In a ratchet pipe shear, the open lever rests on a sprung rod. Only a deliberate pull beyond rest should push the rod in and free the ratchet. Please design the rod.

Measure along its axis from the tip at rest, backward. The lever's toe bears on the tip. From 5 to 13.5 mm the rod runs in a cast guide slot, 5.1 mm wide at the rod's axis. Behind that lies a trough 9.5 mm wide there, from 13.5 to 50.5 mm, closed at both ends. A compression spring works in the trough: 8.5 mm outside, 5.1 mm inside, 35 mm long as fitted. It pushes forward with 135 N at rest and about 240 N at the full stroke of 5 mm.

The front of the trough must stop the rod at rest, and its rear end must stop it after 5 mm. The spring must not buckle. Lightly greased, some damp. Quantity: 60,000 a year.

The stresses are small: 240 N on a 4.7 mm rod is 240 / 17.3 = 14 MPa. Soft C10C steel is therefore enough, and it suits the cheapest route, cold heading with a collar upset in the wire. Zinc plating deals with the damp.

The stem in front is 13.5 mm long. Its front 5 mm stand out of the guide, so the tip is just flush at full stroke. In a 5.1 mm slot the rod has 0.4 mm of play, which a cast guide needs.

The collar is 8.5 mm across, as wide as the spring, and 2 mm thick. Its front face stops against the end of the trough and its back face seats the spring.

Behind the collar the rod goes on for 30 mm inside the coil. This tail keeps the spring straight. It also ends 5 mm short of the rear wall, so it forms the end stop without another piece. Both ends are chamfered.

The part in CadQuery (millimetres):

```python
"""Plunger."""

import cadquery as cq

PLUNGER_TRAVEL = 5
PLUNGER_D = 4.7
STEM_L = 13.5
COLLAR_T = 2
RELEASE_SPRING = dict(wire=1.7, outer=8.5, active_coils=13, free_length=41.5, fitted_length=35)
SPRING_SEAT = -STEM_L - COLLAR_T
ROD_END = SPRING_SEAT - RELEASE_SPRING["fitted_length"] + PLUNGER_TRAVEL
PLUNGER = [(2, ROD_END), (PLUNGER_D / 2, ROD_END + 0.4), (PLUNGER_D / 2, SPRING_SEAT), (RELEASE_SPRING["outer"] / 2, SPRING_SEAT),
           (RELEASE_SPRING["outer"] / 2, -STEM_L), (PLUNGER_D / 2, -STEM_L), (PLUNGER_D / 2, -0.3), (2.1, 0)]

result = (
    cq.Workplane("XZ")
    .polyline([(0, ROD_END), *PLUNGER, (0, 0)])
    .close()
    .revolve(360, (0, 0, 0), (0, 1, 0))
)
```
